- Closes the gear room of a rotating camera head and carries the drive motor and the slip ring behind it.
- Datum: the rotation axis. The head base ends in a 64 mm bore, with four M3 threads on 71 mm at 45 degrees and a 3 mm dowel at (35.5, 0).
- An 80-tooth gear of module 0.5 turns on the axis, driven by the motor's 20-tooth pinion, whose tip runs in a bush in the head base at (0, -25). Peak torque at the gear is 1.9 N m.
- Motor: 22 mm across, 10 mm pilot, two M2.5 on 17 mm.
- Slip ring: 12.5 mm body on the axis, 25 mm flange, two M2.5 on 19 mm.
- A 2.5 mm sensor lead passes at (0, 25), unchafed.
- Gas must pass freely between the two sides.
- All of it sits inside an 82 mm tube.
- One per crawler, 12 a year.

What matters here is the gears' centre distance: 0.5 × (80 + 20) / 2 = 25 mm. I mill the locating rim, the motor's 10 mm seat and the dowel hole in one setting, from 6061 plate. The rim is 63.96 mm across and 2.5 deep. In its 64 mm bore it can shift by 0.02 mm, which changes the backlash by only about 0.015 mm. The dowel sets the angle.

The disc is 80 mm across, to enter the tube, and 3 mm thick. The tooth force is only 1.9 / 0.020 = 95 N.

The slip ring fills the 12.8 mm centre hole and would block the gas, so two 4 mm holes at 25 mm radius let it through. A 6 mm hole takes a rubber grommet for the sensor lead. The slip ring's screws thread straight into the plate.

The model, in build123d:

```python
"""Motor plate."""

from functools import cache
from build123d import *

CLEAR = {2.5: 2.9, 3: 3.4, 4: 4.5, 5: 5.5, 6: 6.6, 8: 9}
SLIP = 0.04
GAS_WAY_D = 4
GEAR_ROOM_D = 64
PLATE_D = 80
PLATE_T = 3
PLATE_PCD = 71
PLATE_PILOT_BORE, PLATE_PILOT_L, PLATE_DOWEL, GROMMET_HOLE = 61, 2.5, (3, 8), 6
FINE_MODULE = 0.5
ROLL_TEETH = (20, 80)
ROLL_CENTRES = FINE_MODULE * sum(ROLL_TEETH) / 2
ROLL_MOTOR_PILOT = 10
ROLL_MOTOR_PCD = 17
READER_R = 25
SLIP_RING_D = 12.5
SLIP_PCD = 19


def half_section(*points):
    """Half section of a turned piece from (diameter, z) corners; a third number chamfers that corner."""
    with BuildSketch(Plane.XZ) as half:
        Polygon(*[(p[0] / 2, p[1]) for p in points], align=None)
        for d, z, size in (p for p in points if len(p) == 3):
            chamfer(half.vertices().sort_by_distance((d / 2, z, 0))[0], size)
    return half.sketch


@cache
def make_motor_plate():
    """Its pilot sets the gears' centre distance, and a dowel clocks it."""
    pilot = GEAR_ROOM_D - SLIP
    with BuildPart() as plate:
        revolve(half_section((0, 0), (PLATE_PILOT_BORE, 0), (PLATE_PILOT_BORE, -PLATE_PILOT_L), (pilot, -PLATE_PILOT_L, 0.4), (pilot, 0), (PLATE_D, 0),
                             (PLATE_D, PLATE_T), (0, PLATE_T)), Axis.Z)
        Hole((SLIP_RING_D + 0.3) / 2)
        with PolarLocations(PLATE_PCD / 2, 4, 45):
            Hole(CLEAR[3] / 2)
        with Locations((PLATE_PCD / 2, 0)):
            Hole((PLATE_DOWEL[0] + SLIP) / 2)
        with PolarLocations(SLIP_PCD / 2, 2):
            Hole(2.5 / 2)
        with Locations((0, READER_R)):
            Hole(GROMMET_HOLE / 2)
        with PolarLocations(READER_R, 2):
            Hole(GAS_WAY_D / 2)
        with Locations((0, -ROLL_CENTRES)):
            Hole(ROLL_MOTOR_PILOT / 2)
            with PolarLocations(ROLL_MOTOR_PCD / 2, 2):
                Hole(CLEAR[2.5] / 2)
    return plate.part


result = make_motor_plate()
```
